Design the pinion that drives a 775 kg robot carriage along its rack.

The rack is module 3, 20°, hardened, 29 mm wide, with its pitch line 36 mm from the gearbox shaft's axis. Its teeth are 4.56 mm thick at that line, 0.15 mm less than half the pitch. The shaft is 32 mm in diameter. Measured from its shoulder, the seat is 26 mm long, and the rack covers the first 29 mm. A parallel key 10 × 8 × 22 sits 5 mm deep in the shaft. An M8 screw in the shaft's end presses a washer, 38 mm across, against whatever sits there.

Force at the rack is 2,500 N rated and 6,000 N peak, in both directions, at up to 1.5 m/s. An automatic lubricator supplies grease. Backlash of the pair should be about 0.15 mm. One per machine, 150 a year.

A 36 mm pitch radius at module 3 means 24 teeth. The pinion is 27 mm wide: within the rack's 29, and 1 mm longer than the seat, so that the washer clamps the gear and not the shaft's end.

At peak the tooth root sees about 6,000 / (27 × 3 × 0.34) = 218 MPa. Case-hardened 16MnCr5 takes that in both directions and gives the flanks a surface to match the hardened rack. The blank is turned, hobbed and broached, then hardened; the bore is ground afterwards to restore its fit. The tooth gaps are half the pitch wide, 4.71 mm at the pitch circle, because the rack's thin teeth alone give the 0.15 mm of backlash. Gaps 0.075 mm wider would make it 0.225 mm, half as much again as asked.

The keyway runs right through for broaching and leaves over 12 mm of steel below the teeth. The key is the tight spot. At 216 Nm its straight 12 mm sees 13,500 / (12 × 3) = 375 MPa, which needs a test under repeated peaks.

The model, in FreeCAD:

```python
"""Rack pinion."""

import math
import FreeCAD as App
import Part
from FreeCAD import Vector

RACK_W = 29
RACK_MODULE, RACK_TEETH = 3, 24
KEY = {15: (5, 5, 3), 19: (6, 6, 3.5), 22: (6, 6, 3.5), 28: (8, 7, 4), 32: (10, 8, 5)}  # DIN 6885 by shaft: width, height, depth in the shaft
Z_AXIS = Vector(0, 0, 1)


def polar(radius, degrees):
    angle = math.radians(degrees)
    return Vector(radius * math.cos(angle), radius * math.sin(angle), 0)


def eased(inside, outside, low, high, size=0.5):
    """A turned profile (r, z) with a lead-in chamfer on each square outside edge."""
    r, R = inside / 2, outside / 2
    return (
        (r + size, low), (R - size, low),
        (R, low + size), (R, high - size),
        (R - size, high), (r + size, high),
        (r, high - size), (r, low + size),
    )


def turn(profile):
    """Revolves a profile (r, z) about the z axis."""
    points = [Vector(r, 0, z) for r, z in profile]
    face = Part.Face(Part.makePolygon(points + points[:1]))
    return face.revolve(Vector(0, 0, 0), Z_AXIS, 360)


def keyway(shaft, low, high):
    """A hub's keyway along +x."""
    width, height, depth = KEY[shaft]
    top = shaft / 2 + height - depth + 0.3
    return Part.makeBox(top, width, high - low, Vector(0, -width / 2, low))


def tooth_gaps(module, teeth):
    """The gaps of an involute spur gear with a tooth on +x, half a pitch wide: the rack's thin teeth give the backlash."""
    pitch = module * teeth / 2
    base, root, tip = pitch * math.cos(math.radians(20)), pitch - 1.25 * module, pitch + 1.25 * module

    def involute(r):
        a = math.acos(min(base / r, 1))
        return math.tan(a) - a

    def flank(r, side):
        return polar(r, side * math.degrees(math.pi * module / (4 * pitch) - involute(pitch) + involute(r)))

    start = max(base, root)
    edges = []
    for side in (1, -1):
        edges.append(Part.Arc(flank(start, side), flank((start + pitch) / 2, side), flank(pitch, side)).toShape())
        edges.append(Part.Arc(flank(pitch, side), flank((pitch + tip) / 2, side), flank(tip, side)).toShape())
        if root < start:
            edges.append(Part.LineSegment(flank(root, side), flank(start, side)).toShape())
    edges.append(Part.LineSegment(flank(root, 1), flank(root, -1)).toShape())
    edges.append(Part.LineSegment(flank(tip, 1), flank(tip, -1)).toShape())
    gap = Part.Face(Part.Wire(Part.sortEdges(edges)[0]))
    return [gap.rotated(Vector(0, 0, 0), Z_AXIS, (k + 0.5) * 360 / teeth) for k in range(teeth)]


def tip_d(module, teeth):
    return module * (teeth + 2)


width = RACK_W - 3 + 1
bore = 32

blank = turn(eased(bore, tip_d(RACK_MODULE, RACK_TEETH), 0, width))
# The seam lies in a tooth gap and in the keyway, so no face is split
blank.rotate(Vector(0, 0, 0), Z_AXIS, 180 / RACK_TEETH)

gaps = [gap.extrude(Vector(0, 0, width)) for gap in tooth_gaps(RACK_MODULE, RACK_TEETH)]
result = blank.cut(gaps).cut(keyway(bore, 0, width))
Part.show(result)
```
